A band saw's bow, about 25 kg, hangs on this plate and swivels with it 0 to 45° round a 14 mm pin, among dry chips, with cuts square within 1 mm over 80; 2,000 a year. From the pin's axis and the base's top, the pin's head lies at z 21.1 and the track at z 9, with an M10 clamp screw at radius 250, 6°, and a pointer's M4 screws at radii 109 and 128, 2°, over a scale at 159 to 173. The bow's 15.95 mm shaft runs along y at x 208, z 55, between washers at y −9 and 129; the bow rests on an M8 bolt at x 37, y 25, and when raised stops at x 234, z 59, while the far side takes a 5 mm spring tang 28 mm from the shaft, its M6 screw at x 183, z 81.5, and a pawl's 10 mm shoulder at x 255, z 47.5.

Squareness depends on how well the shaft is held. I set two ears 138 mm apart over their outer faces and ream them in line. The shaft's 0.05 mm of play then tilts the cut by only 80 x 0.05 / 138 = 0.03 mm.

Ears, bosses and stops all stand on one plate, so it is a sand casting in grey iron, milled on its seats.

- The plate is 8 mm thick. It rests only at a foot round the pin, which stands on the base, and on the track near the clamp.
- The clamp sits 250 mm out, where a slip of 0.1 mm changes the mitre by just 0.02°.
- Two low ribs join the ears and stiffen them.
- The near ear has a sloping shoulder that stops the raised bow.
- The far ear is larger, with a curved slot for the spring's tang, the adjusting screw's thread and the pawl's seat. That seat is sunk 3.7 mm, so the screw's shoulder carries the load and not its thread.
- A window shows the scale.

The part in build123d (millimetres):

```python
"""Swivel plate."""

from math import atan2, cos, degrees, hypot, radians, sin, tan
from build123d import *

X, Y, Z = Vector(1, 0, 0), Vector(0, 1, 0), Vector(0, 0, 1)
CUT = Mode.SUBTRACT
DRAFT = 1.5
STOCK = 3
LEAN_STOCK = 2
BASE_H = 36
SWIVEL_X = 266
TRACK_T = 9
PLATE_TOP, PLATE_NOSE, PLATE_L, PLATE_W, PLATE_SOLE_X = 17, 22, 288, 139, 27
SWIVEL_PIN_D = 14
SWIVEL_BOSS = 21
CLAMP_R = 250
CLAMP_AT = 6
CLAMP_HOLE = 10.2
CLAMP_SEAT = 19
SCALE_R = 166
SCALE_AT = 2
POINTER_R = (109, 128)
REST_BOLT = (37, 25)
NEAR_EAR, FAR_EAR, EAR_R, EAR_LEDGE = (-9, 9), (112, 129), 16, PLATE_TOP + 1
PIVOT_X, PIVOT_Z, PIVOT_D = 474, 91, 16
BOW_UP = 55
HEEL_X = 12
COIL_R = 11.5
COIL_TANG = 26
TANG_SLOT = (hypot(COIL_R, COIL_TANG), degrees(atan2(COIL_TANG, -COIL_R)) - 15, 20, 6)  # backed off, the spring is slack under the fully raised bow
FEED_SCREW = (-25, FAR_EAR[0] + 7, COIL_TANG + 0.5)
FEED_TAP = 18
FEED_SEAT_Z = (-12, 45)
RATCHET_R = (31, 35)
CATCH_AT = -55
CATCH_L = 34
CATCH_T = 6
CATCH_SCREW = (8, 11, (16, 3.8), (10, 10))  # DIN 923 M8: thread, its length, head and shoulder
CATCH_PLAY, CATCH_PIN = 0.3, CATCH_SCREW[3][0]
CATCH_SINK = CATCH_SCREW[3][1] - CATCH_T - CATCH_PLAY  # the shoulder stands in the ear, and takes the load off the thread
PITCH = {3: 0.5, 4: 0.7, 5: 0.8, 6: 1, 8: 1.25, 10: 1.5, 12: 1.75}
CORE = {3: 2.5, 4: 3.3, 5: 4.2, 6: 5, 8: 6.8, 10: 8.5}


def aim(at, way, across=None):
    """The place at a point whose z axis points along way."""
    way = Vector(way).normalized()
    return Plane(at, across or (Y.cross(way) if abs(way.Y) < 0.9 else way.cross(Z) * way.Y), way).location


def polar(r, angle, z=0):
    return Vector(r * cos(radians(angle)), r * sin(radians(angle)), z)


def point(frame, x=0, y=0, z=0):
    return (frame * Pos(x, y, z)).position


def way_of(frame, way=Z):
    return point(frame, *way) - frame.position


EAR_X, EAR_Z = PIVOT_X - SWIVEL_X, PIVOT_Z - BASE_H
CATCH_X, CATCH_Z, _ = polar(sum(RATCHET_R) / 2, CATCH_AT) + polar(CATCH_L, CATCH_AT + 90)
CATCH_SEAT = aim((EAR_X + CATCH_X, FAR_EAR[1], EAR_Z + CATCH_Z), Y, X)
FEED_SEAT = Pos(EAR_X, 0, EAR_Z) * aim(FEED_SCREW, -X)
PLATE_BOSSES = [(28, Vector(0, 0, SWIVEL_BOSS)), (20, Vector(*REST_BOLT, SWIVEL_BOSS)), (24, polar(CLAMP_R, CLAMP_AT, CLAMP_SEAT))]


def outline(*corners):
    """A sketch through corners (x, y) or (x, y, radius)."""
    area = sum(a[0] * b[1] - b[0] * a[1] for a, b in zip(corners, corners[1:] + corners[:1]))
    with BuildSketch(mode=Mode.PRIVATE) as sketch:
        Polygon(*[c[:2] for c in corners[:: 1 if area > 0 else -1]], align=None)
        for corner in corners:
            if len(corner) == 3 and corner[2]:
                fillet(sketch.vertices().sort_by_distance((*corner[:2], 0))[0], corner[2])
    return sketch.sketch


def oblong(xs, ys, r=0):
    return outline((xs[0], ys[0], r), (xs[1], ys[0], r), (xs[1], ys[1], r), (xs[0], ys[1], r))


def arc_slot(r, start, sweep_by, width):
    with BuildSketch(mode=Mode.PRIVATE) as sketch:
        with BuildLine(mode=Mode.PRIVATE):
            arc = CenterArc((0, 0), r, start, sweep_by)
        SlotArc(arc, width)
    return sketch.sketch


def prism(sketch, zs, mode=Mode.ADD, on=Location(), taper=0):
    """Extrudes a sketch from one height to another in the frame on."""
    extrude(on * Pos(0, 0, zs[0]) * sketch, abs(zs[1] - zs[0]), way_of(on) * (1 if zs[1] > zs[0] else -1), taper=taper, mode=mode)


ALONG_X = Plane.YZ.location  # sketches in y and z


def side_prism(sketch, ys, mode=Mode.ADD, on=Location()):
    """Extrudes a sketch in x and z along y."""
    prism(sketch, (-ys[1], -ys[0]), mode, on * Plane.XZ.location)


def rib(sketch, ys, on=Location()):
    """Extrudes a sketch in x and z along y; from ys at its top, both flanks widen by the draft."""
    box = sketch.bounding_box()
    lean = (box.size.Y + 2) * tan(radians(DRAFT))
    with BuildPart(mode=Mode.PRIVATE) as web:
        side_prism(sketch, (ys[0] - lean, ys[1] + lean), on=on)
        flanks = outline((ys[0] - lean, box.min.Y - 1), (ys[0], box.max.Y + 1), (ys[1], box.max.Y + 1), (ys[1] + lean, box.min.Y - 1))
        prism(flanks, (box.min.X - 1, box.max.X + 1), Mode.INTERSECT, on * ALONG_X)
    add(web.part)


def sharp_edges(part, hollow):
    """The inside corners of a part, or its ridges."""
    normals = {}
    for face in part.faces():
        for edge in face.edges():
            normals.setdefault(edge, []).append(face.normal_at(edge @ 0.5))
    sharp = {edge: pair[0] - pair[1] for edge, pair in normals.items() if len(pair) == 2 and pair[0].dot(pair[1]) < 0.9}
    return ShapeList(edge for edge, across in sharp.items() if part.solid().is_inside(edge @ 0.5 + across * 0.05) == hollow)


def inside_corners(part):
    return sharp_edges(part, hollow=True)


def machined(at, way):
    """Takes off all stock beyond a face."""
    split(bisect_by=Plane(at, z_dir=way), keep=Keep.BOTTOM)


def block(xs, ys, zs, mode=Mode.ADD, on=Location()):
    with Locations(on * Pos(min(xs), min(ys), min(zs))):
        Box(*(abs(b - a) for a, b in (xs, ys, zs)), align=Align.MIN, mode=mode)


def boss(d, at, way, length, mode=Mode.ADD, on=Location(), tip=None):
    with Locations(on * aim(at, way)):
        if tip is None:
            Cylinder(d / 2, length, align=(Align.CENTER, Align.CENTER, Align.MIN), mode=mode)
        else:
            Cone(d / 2, tip / 2, length, align=(Align.CENTER, Align.CENTER, Align.MIN), mode=mode)


def bore(d, at, way, depth, on=Location(), tip=None):
    boss(d, at, way, depth, CUT, on, tip)


def tapped(d, at, way, depth, on=Location()):
    """A blind thread with its core hole three pitches deeper."""
    bore(d, at, way, depth, on)
    bore(CORE[d], at, way, depth + 3 * PITCH[d], on)


def turned(*corners, mode=Mode.ADD):
    """Revolves corners (r, z) or (r, z, radius) about z."""
    revolve(Plane.XZ * outline(*corners), Axis.Z, mode=mode)


def swivel_plate_casting():
    pivot, foot, sole = Pos(EAR_X, 0, EAR_Z), PLATE_TOP - 1 - EAR_Z, TRACK_T - STOCK
    heel = [point(Rot(0, BOW_UP, 0), HEEL_X, 0, z) for z in (11.5, 27)]
    # the near ear stops the raised bow, the far one holds the spring and the catch
    with BuildSketch(mode=Mode.PRIVATE) as near_ear:
        add(outline((-31, foot), (31, foot), (heel[1].X, heel[1].Z, 1), (heel[0].X, heel[0].Z), (EAR_R - 0.3, 2), (-14.5, 5)))
        Circle(EAR_R)
    with BuildSketch(mode=Mode.PRIVATE) as far_ear:
        add(outline((-24, foot), (60, foot), (58, 4, 11), (16, 4, 4), (4, COIL_TANG + 11, 8), (-26.5, COIL_TANG + 11, 3), (-27.5, -4, 14), (-17, -12, 3)))
        Circle(EAR_R)
    with BuildPart() as plate:
        plan = outline((0, -PLATE_NOSE), (PLATE_L, -PLATE_NOSE, 5), (PLATE_L, PLATE_W, 12), (152, PLATE_W, 12), (56, 43, 20), (20, 43, 12), tuple(polar(PLATE_NOSE, 127))[:2])
        with BuildSketch(mode=Mode.PRIVATE) as nosed:
            add(plan)
            Circle(PLATE_NOSE)
        prism(nosed.sketch, (sole, PLATE_TOP), taper=DRAFT)
        fillet(plate.edges().group_by(Axis.Z)[-1], 1.5)
        turned((0, -LEAN_STOCK), (PLATE_NOSE - 3, -LEAN_STOCK), (PLATE_NOSE - 2.7, sole, 2), (PLATE_NOSE - 0.5, sole), (0, TRACK_T))
        for d, (x, y, top) in PLATE_BOSSES:
            boss(d, (x, y, PLATE_TOP), Z, top + LEAN_STOCK - PLATE_TOP, tip=d - 2)
        rib(near_ear.sketch, (NEAR_EAR[0] - LEAN_STOCK, NEAR_EAR[1] - 1), pivot)
        rib(far_ear.sketch, (FAR_EAR[0] + 1, FAR_EAR[1] + LEAN_STOCK), pivot)
        for x in (-11, 11):
            side_prism(outline((x - 5, foot), (x - 3.5, -17, 2), (x + 3.5, -17, 2), (x + 5, foot)), (NEAR_EAR[0], FAR_EAR[1]), on=pivot)
        rib(outline((62, PLATE_TOP - 1), (EAR_X - 6, PLATE_TOP - 1), (EAR_X - 6, PLATE_TOP + 16), (66, PLATE_TOP + 5, 3)), (8, 14), Rot(0, 0, 10))
        fillet(inside_corners(plate.part).filter_by_position(Axis.Z, PLATE_TOP - 1, EAR_Z - 20), 2)
        prism(oblong((SCALE_R - 14, SCALE_R + 7), (-12, 12), 5), (PLATE_TOP + 1, sole), CUT, Rot(0, 0, SCALE_AT), DRAFT)
    return plate.part


pivot = Pos(EAR_X, 0, EAR_Z)
with BuildPart() as plate:
    add(swivel_plate_casting())
    machined((0, 0, 0), -Z)
    block((PLATE_SOLE_X, PLATE_L), (-PLATE_NOSE, PLATE_W), (0, TRACK_T), CUT)
    for d, at in PLATE_BOSSES:
        bore(d + 1, at, Z, LEAN_STOCK)
    for ys in ((-PLATE_NOSE, NEAR_EAR[0]), (FAR_EAR[1], PLATE_W)):
        block((EAR_X - 40, PLATE_L), ys, (EAR_LEDGE, 2 * EAR_Z), CUT)
    bore(PIVOT_D, (0, NEAR_EAR[0], 0), Y, FAR_EAR[1] - NEAR_EAR[0], pivot)
    side_prism(arc_slot(*TANG_SLOT), FAR_EAR, CUT, pivot)
    block((FEED_SCREW[0] - STOCK, FEED_SCREW[0]), (FAR_EAR[0] - STOCK, PLATE_W), FEED_SEAT_Z, CUT, pivot)
    tapped(6, (0, 0, 0), -Z, FEED_TAP, FEED_SEAT)
    bore(CATCH_SCREW[0], (0, 0, 0), -Z, FAR_EAR[1] - FAR_EAR[0] + 1, CATCH_SEAT)
    bore(CATCH_PIN, (0, 0, 0), -Z, CATCH_SINK, CATCH_SEAT)
    bore(SWIVEL_PIN_D, (0, 0, 0), Z, SWIVEL_BOSS)
    bore(8, REST_BOLT, Z, SWIVEL_BOSS)
    bore(CLAMP_HOLE, polar(CLAMP_R, CLAMP_AT), Z, CLAMP_SEAT)
    for r in POINTER_R:
        bore(4, polar(r, SCALE_AT), Z, PLATE_TOP)

result = plate.part
```
